Wanted: the top of a flat suction duct in a floor robot, 150,000 a year.

The duct is an open ABS trough with its rim at z 71 (heights from the floor). Inside, its outline joins a circle of radius 17 mm at (−21.5, −33) to one of radius 36.5 mm at (48, 0) and is cut off square at x 58.9. Its walls are 2 mm thick at the rim. That square end is open from z 50 up to the rim, but air may pass only below z 58. Above that, a foam gasket presses on the end up to z 61 and needs a face.

The robot's roof is at z 74. Suction of 1 kPa pulls the piece down with about 5 N. It never has to come off again, and leaks cost suction.

Since it is never opened, I weld it, and so choose the trough's own material, ABS. A weld seals the plate to the trough's rim without a gasket or screws.

The plate is 2 mm thick and ends at z 73, 1 mm under the roof. It reaches over the trough's walls. A tongue 1.2 mm deep and 1.35 mm wide fits inside them with 0.15 mm of play, which holds the lid in place while it is welded.

At the square end an apron hangs down to z 58. It closes the duct above the air's way and gives the gasket its face. It is 2.2 mm thick at the top and 1.9 mm at its foot, and nearly flush with the trough's end. The weld doesn't reach its two side edges: above the gasket each leaves a slit about 0.14 mm wide and 10 mm high, 3 mm² in all, through which the duct would draw false air. A bead of ABS cement down each slit, from the plate to the gasket, shuts it.

The inner corner along the tongue is rounded by 1 mm. Plate, tongue and apron all draw downward, so the mould parts at the plate's underside.

CAD program (build123d, mm):

```python
"""Duct lid."""

from math import acos, atan2, cos, degrees, hypot, radians, sin
from build123d import *

DRAFT = 0.7
THIN = 2.0
MOUTH_Y = 35
OUTLET_Z = (50, 58)
FAN = (-21.5, -33)
DUCT_TOP = 71


def polar(r, angle, centre=(0, 0)):
    return (centre[0] + r * cos(radians(angle)), centre[1] + r * sin(radians(angle)))


def poly(*corners):
    """A polygon; a third number rounds that corner."""
    with BuildSketch() as s:
        with BuildLine():
            Polyline(*(c[:2] for c in corners), close=True)
        make_face()
        for c in corners:
            if len(c) > 2 and c[2]:
                fillet(s.vertices().sort_by_distance((*c[:2], 0))[0], c[2])
    return s.sketch


def rect(x0, x1, y0, y1, r=0):
    (x0, x1), (y0, y1) = sorted((x0, x1)), sorted((y0, y1))
    return poly((x0, y0, r), (x1, y0, r), (x1, y1, r), (x0, y1, r))


def hull(a, ra, b, rb):
    """Two circles and their common tangents."""
    way = degrees(atan2(b[1] - a[1], b[0] - a[0]))
    turn = degrees(acos((ra - rb) / hypot(b[0] - a[0], b[1] - a[1])))
    with BuildSketch() as s:
        with BuildLine():
            back = ThreePointArc(polar(ra, way + turn, a), polar(ra, way + 180, a), polar(ra, way - turn, a))
            front = ThreePointArc(polar(rb, way - turn, b), polar(rb, way, b), polar(rb, way + turn, b))
            Line(back @ 1, front @ 0)
            Line(front @ 1, back @ 0)
        make_face()
    return s.sketch


def prism(outline, z0, z1, slope=DRAFT):
    """The outline at z0, drawn to z1 and narrowing on the way by its draft."""
    if len(outline.faces()) > 1:
        return Part([prism(face, z0, z1, slope).solid() for face in outline.faces()])
    with BuildPart() as p:
        extrude(Pos(0, 0, z0) * outline, abs(z1 - z0), dir=(0, 0, 1 if z1 > z0 else -1))
        if slope:
            draft([f for f in p.faces() if abs(f.normal_at().Z) < 0.5], Plane((0, 0, z0), z_dir=(0, 0, z1 - z0)), slope)
    return p.part


def rise(outline, z0, z1, mode=Mode.ADD, slope=DRAFT):
    add(prism(outline, z0, z1, slope), mode=mode)


def flat(outline, z0, z1, mode=Mode.ADD):
    extrude(Pos(0, 0, z0) * outline, z1 - z0, dir=(0, 0, 1), mode=mode)


MOUTH_X = 58.7


def duct(g, end=MOUTH_X + 0.2):
    """The inlet duct from the dust well to the fan's eye, g outside the air way."""
    return hull(FAN, 17 + g, (48, 0), MOUTH_Y + 1.5 + g) & rect(-100, end, -100, 100)


with BuildPart() as p:
    # A tongue locates it for welding; the apron closes the duct above the gasket
    end, tongue = MOUTH_X + 0.1, DUCT_TOP - 1.2
    flat(duct(2, end), DUCT_TOP, DUCT_TOP + THIN)
    flat(duct(-0.15, end) - duct(-1.5, MOUTH_X - 2.1), tongue, DUCT_TOP)
    fillet(p.faces().filter_by(Plane.XY).filter_by_position(Axis.Z, DUCT_TOP - 0.1, DUCT_TOP + 0.1).sort_by(SortBy.AREA)[-1].edges(), 1)
    rise(duct(-0.15, end) & rect(MOUTH_X - 2.1, 100, -100, 100), tongue, OUTLET_Z[1])

result = p.part
```
